- Frame of a towing drive under a crane rail. It carries wheel, motor and gearbox, and presses the wheel up against the rail.
- Datum: wheel axis and middle; (along, up) in mm.
- Wheel: 180 x 56, lowered in from above. Rail underside: 90 up.
- Motor and gearbox seat 55 to either side, with 100 mm spigots 10 long on the axis. M6 screws: motor (±65, ±65); gearbox (±66, 59) and (±40, -77). A 5 mm dowel at (0, 60.5) takes the gearbox's 105 N m.
- Hinge: 20 mm pin at (-119, 45.5); the parts on it between the supports take 74.4 mm. Load: up to 1,840 N upward and 1,170 N of pull.
- Spring sleeve: 22 mm spigot, 6 long, pushing up with 1,400 N at (119, -9).
- Dusty workshop, -15 to +40 °C.
- Fitters cannot align shafts.
- 1,500 a year.

Motor and gearbox must line up without adjustment, so both 100 mm bores and the hinge holes belong in one piece, bored in line. I cast it in sand: 1,500 a year pay for a pattern, and a welded frame would need the same boring. Ductile iron suits a part that hangs overhead and takes jolts.

Two side walls stand 84 mm apart, 14 mm clear of the tyre on each side. The room between them is open above for the wheel and below for dirt. A 5 mm hollow behind each mounting face keeps the iron there 8 mm thick instead of 13.

The screws sit 87 to 92 mm from the axis, but the round faces end at 66. An arm therefore runs out to each screw; without it, tightening would bend the flange's corner across a 5 mm gap.

The hinge ears are 9 mm thick: 2,180 N / (2 x 20 x 9) = 6 MPa. They reach 73 mm up, 17 below the rail. The spring pushes on a 7 mm shelf tied to the side walls and a cross wall.

CAD program (FreeCAD, mm):

```python
"""Cradle."""

import math
import FreeCAD as App
import Part
from FreeCAD import Vector

EDGE = 0.5  # how far the wheel room and the dish's slope run on past a wall's face
PIN_D = 20
PIN_X = 119
PIN_Z = 45.5
SLEEVE_SPIGOT_D = 22
CRADLE_X, CRADLE_TOP, CRADLE_LOW, CRADLE_R = 140, 71, 103, 124
EAR_X, EAR_TOP, EAR_CORNER, EAR_T = 98, 73, 26, 9
ROOM_Y, EAR_Y, WALL_Y, FACE_Y = 42, 47, 50, 55  # a side wall's inner face, and its outer one at the ends, in the middle and on the land
DISH_X, DISH_R, DISH_SLOPE = 95, 180, 14
WALL_EDGE, COVE, BLEND = 1.5, 2.5, 8
LIP_X, LIP_Y, LIP_T, LIP_TURN, LIP_R = 101, 39, 6, 28, 30  # over the spring's shelf the walls turn inward
CROSS_WALL_X, CROSS_WALL_T, CROSS_WALL_LEAN = 96, 5, 6
SHELF_TOP, SHELF_T, SHELF_X, SHELF_R = -2, 7, 141.5, 130
LAND_R = 66.5
SPIGOT_D = 100
LAND_DRAFT, LAND_COVE, LAND_CORNER = 3, 1.5, 5
LAND_ARM_W, LAND_ARM_GAP, LAND_NOTCH_D = 18, 2.2, 7  # an arm of the land bears each corner of a flange, and ends in a notch so far before its screw's axis
LAND_HOLLOW_R, LAND_HOLLOW = 61, 5  # behind a land, so that the wall stays even
FLANGE_SCREWS = 130
JIG_HOLE_X, JIG_HOLE_Z = 102, -53
CASE_TOP_SCREW = (66, 59)
CASE_LOW_SCREW = (40, -77)
DOWEL_D = 5
TORQUE_DOWEL_R = 60.5
ORIGIN, X, Y = Vector(0, 0, 0), Vector(1, 0, 0), Vector(0, 1, 0)


def tan(degrees):
    return math.tan(math.radians(degrees))


def polar(r, degrees):
    return r * math.cos(math.radians(degrees)), r * math.sin(math.radians(degrees))


def outline(*corners, upright=False):
    """A face through corners (u, v) or (u, v, radius), on XY or upright on XZ."""
    points = [Vector(c[0], 0, c[1]) if upright else Vector(c[0], c[1], 0) for c in corners]
    stops = []
    for i, corner in enumerate(corners):
        point = points[i]
        if len(corner) == 2:
            stops.append([point])
            continue
        radius = corner[2]
        back = (points[i - 1] - point).normalize()
        ahead = (points[(i + 1) % len(points)] - point).normalize()
        half = back.getAngle(ahead) / 2
        reach = radius / math.tan(half)
        middle_of_arc = point + (back + ahead).normalize() * (radius / math.sin(half) - radius)
        stops.append([point + back * reach, middle_of_arc, point + ahead * reach])
    edges = []
    for stop, following in zip(stops, stops[1:] + stops[:1]):
        if len(stop) == 3:
            edges.append(Part.Arc(*stop).toShape())
        edges.append(Part.LineSegment(stop[-1], following[0]).toShape())
    return Part.Face(Part.Wire(edges))


def middle(edge):
    return edge.valueAt(edge.getParameterByLength(edge.Length / 2))


def creases(part):
    """The edges at which a part's faces meet at an angle, each with its middle."""
    found = []
    for edge in part.Edges:
        faces = part.ancestorsOfType(edge, Part.Face)
        if len(faces) < 2:
            continue
        point = middle(edge)
        first, other = [face.normalAt(*face.Surface.parameter(point)) for face in faces[:2]]
        if first.cross(other).Length > math.sin(math.radians(5)):
            found.append((edge, point))
    return found


def wheel_room():
    """Half of the room between the walls and over the shelves; it is open below, so that dirt falls through"""
    far, clear, (dx, dy) = CRADLE_X + 20, FACE_Y + 5, polar(LIP_T / 2, 90 + LIP_TURN)
    end = [(far, far), (far, SHELF_TOP), (CROSS_WALL_X, SHELF_TOP, COVE + 1), (CROSS_WALL_X - far * tan(CROSS_WALL_LEAN), -far)]
    ear = [(-far, EAR_T - EAR_Y), (-EAR_X, EAR_T - EAR_Y, BLEND), (BLEND - EAR_X, -ROOM_Y, BLEND)]
    lip = [(LIP_X + dx - (ROOM_Y - LIP_Y + dy) / tan(LIP_TURN), -ROOM_Y, LIP_R), (LIP_X + dx, dy - LIP_Y, COVE), (LIP_X - dx, -dy - LIP_Y, COVE),
           (LIP_X - dx - (clear - LIP_Y - dy) / tan(LIP_TURN), -clear)]
    room = outline(*end, *[(-x, *z) for x, *z in end[::-1]], upright=True).extrude(Vector(0, -ROOM_Y - EDGE, 0))
    room = room.fuse(Part.makeBox(2 * far, 2 * far, far - SHELF_TOP, Vector(-far, -far, SHELF_TOP))).removeSplitter()
    plan = outline(*ear, *lip, (far, -clear), (far, 0), (-far, 0))
    room = room.common(plan.translated(Vector(0, 0, -far)).extrude(Vector(0, 0, 2 * far))).removeSplitter()
    return room.makeFillet(COVE, [e for e, p in creases(room) if 1 - clear < p.y < -1 and abs(p.x) < far - 1 and 1 - far < p.z < SHELF_TOP + 1])


def motor_screws():
    return [(x * FLANGE_SCREWS / 2, z * FLANGE_SCREWS / 2) for z in (1, -1) for x in (-1, 1)]


def land_wire(screws, y, inset):
    """The outline of a land at y, drawn in by inset."""
    r, w = LAND_R - inset, LAND_ARM_W / 2 - inset
    cove, corner = LAND_CORNER + inset, LAND_CORNER - inset
    cove_v = LAND_ARM_W / 2 + LAND_CORNER
    cove_u = math.sqrt((LAND_R + LAND_CORNER) ** 2 - cove_v ** 2)
    root = math.degrees(math.atan2(cove_v, cove_u))
    cove_du, cove_dv = polar(cove, 225 + root / 2)
    corner_du, corner_dv = polar(corner, 45)
    arms = sorted((math.degrees(math.atan2(z, x)), math.hypot(x, z) - LAND_ARM_GAP - inset) for x, z in screws)
    points = []
    for (angle, length), (following, _) in zip(arms, arms[1:] + arms[:1]):
        half = [polar(r, root), (cove_u + cove_du, cove_v + cove_dv), (cove_u, w),
                (length - corner, w), (length - corner + corner_du, w - corner + corner_dv), (length, w - corner)]
        c, s = polar(1, angle)
        for u, v in [(u, -v) for u, v in half] + half[::-1]:
            points.append(Vector(u * c - v * s, y, u * s + v * c))
        x, z = polar(r, angle + (following - angle) % 360 / 2)
        points.append(Vector(x, y, z))
    edges = []
    for i in range(0, len(points), 13):
        p = points[i:i + 13] + [points[(i + 13) % len(points)]]
        edges += [
            Part.Arc(p[0], p[1], p[2]).toShape(),
            Part.LineSegment(p[2], p[3]).toShape(),
            Part.Arc(p[3], p[4], p[5]).toShape(),
            Part.LineSegment(p[5], p[6]).toShape(),
            Part.Arc(p[6], p[7], p[8]).toShape(),
            Part.LineSegment(p[8], p[9]).toShape(),
            Part.Arc(p[9], p[10], p[11]).toShape(),
            Part.Arc(p[11], p[12], p[13]).toShape(),
        ]
    return Part.Wire(edges)


def land(side, screws):
    """The motor's (-1) or the gearbox's (1) land, with an arm toward each screw of its flange."""
    foot = land_wire(screws, side * WALL_Y, 0)
    top = land_wire(screws, side * FACE_Y, (FACE_Y - WALL_Y) * tan(LAND_DRAFT))
    return Part.makeLoft([foot, top], True, True)


def cradle_body():
    """The cradle without its holes: two side walls, joined at each end by a shelf and a cross wall."""
    far, under, outer = CRADLE_X + 20, SHELF_TOP - SHELF_T, CROSS_WALL_X + CROSS_WALL_T

    # the wall swells over the wheel
    axis_x = DISH_X - DISH_R
    dish_foot = DISH_X - EDGE * DISH_SLOPE / (WALL_Y - EAR_Y + EDGE)
    section = outline((axis_x, 0), (axis_x, -WALL_Y), (DISH_X - DISH_SLOPE, -WALL_Y, BLEND), (dish_foot, -EAR_Y, BLEND), (2 * far, -EAR_Y), (2 * far, 0))
    half = section.extrude(Vector(0, 0, far)).fuse(section.revolve(Vector(axis_x, 0, 0), Y, 90))
    half = half.common(Part.makeBox(far, 2 * far, 2 * far, Vector(0, -far, -far)))
    side_view = outline((CRADLE_X, CRADLE_TOP), (DISH_SLOPE - EAR_X, CRADLE_TOP, BLEND), (-EAR_X, EAR_TOP, BLEND), (-CRADLE_X, EAR_TOP, EAR_CORNER),
                        (-CRADLE_X, -CRADLE_LOW, CRADLE_R), (CRADLE_X, -CRADLE_LOW, CRADLE_R), upright=True)
    cradle = half.fuse(half.mirror(ORIGIN, X)).common(side_view.extrude(Vector(0, -FACE_Y, 0))).removeSplitter()
    cradle = cradle.cut(wheel_room()).removeSplitter()

    pocket = outline((far, under), (outer, under, CROSS_WALL_T), (outer - far * tan(CROSS_WALL_LEAN), -far), (far, -far), upright=True)
    pocket = pocket.extrude(Vector(0, -ROOM_Y, 0))
    pocket = pocket.makeFillet(COVE, min(pocket.Faces, key=lambda f: f.CenterOfMass.y).Edges)
    cradle = cradle.cut(pocket).cut(pocket.mirror(ORIGIN, X)).removeSplitter()

    # the shelves' ends are bowed
    shelf = Part.makeCylinder(SHELF_R, SHELF_T, Vector(SHELF_X - SHELF_R, 0, under))
    shelf = shelf.common(Part.makeBox(far, ROOM_Y, SHELF_T, Vector(PIN_X, -ROOM_Y, under)))
    cradle = cradle.fuse(shelf).fuse(shelf.mirror(ORIGIN, X)).removeSplitter()
    cradle = cradle.makeFillet(BLEND, [e for e, p in creases(cradle) if p.y < -1 and abs(p.z - under - SHELF_T / 2) < 1])
    cradle = cradle.makeFillet(WALL_EDGE, [e for e, p in creases(cradle) if p.y < -1])

    floor, brim = ROOM_Y + LAND_HOLLOW, LAND_HOLLOW_R + LAND_HOLLOW
    hollow = outline((0, 0), (0, -floor), (LAND_HOLLOW_R, -floor, COVE), (brim, -ROOM_Y, COVE), (brim + COVE, -ROOM_Y), (brim, 0))
    cradle = cradle.cut(hollow.revolve(ORIGIN, Y, 360))
    cradle = cradle.fuse(cradle.mirror(ORIGIN, Y)).removeSplitter()

    for side, screws in ((-1, motor_screws()), (1, case_screws())):
        cradle = cradle.fuse(land(side, screws))
    cradle = cradle.removeSplitter()
    return cradle.makeFillet(LAND_COVE, [e for e, p in creases(cradle) if abs(abs(p.y) - WALL_Y) < 0.01])


def case_screws():
    return [(side * x, y) for x, y in (CASE_TOP_SCREW, CASE_LOW_SCREW) for side in (-1, 1)]


holes = [
    Part.makeCylinder(SPIGOT_D / 2, 2 * FACE_Y, Vector(0, -FACE_Y, 0), Y),
    Part.makeCylinder(PIN_D / 2, 2 * FACE_Y, Vector(-PIN_X, -FACE_Y, PIN_Z), Y),
]
for side, screws in ((-1, motor_screws()), (1, case_screws())):
    for x, z in screws:
        start, inward = Vector(x, side * FACE_Y, z), Vector(0, -side, 0)
        holes.append(Part.makeCylinder(3, FACE_Y - ROOM_Y, start, inward))  # M6
        holes.append(Part.makeCylinder(LAND_NOTCH_D / 2, FACE_Y - WALL_Y, start, inward))
for x in (-JIG_HOLE_X, JIG_HOLE_X):
    holes.append(Part.makeCylinder(3, FACE_Y, Vector(x, 0, JIG_HOLE_Z), Y))  # for the jig
holes.append(Part.makeCylinder(DOWEL_D / 2, FACE_Y - ROOM_Y, Vector(0, ROOM_Y, TORQUE_DOWEL_R), Y))
holes.append(Part.makeCylinder(SLEEVE_SPIGOT_D / 2, SHELF_T, Vector(PIN_X, 0, SHELF_TOP - SHELF_T)))

cradle = cradle_body()
for hole in holes:
    cradle = cradle.cut(hole)

result = cradle
Part.show(result)
```
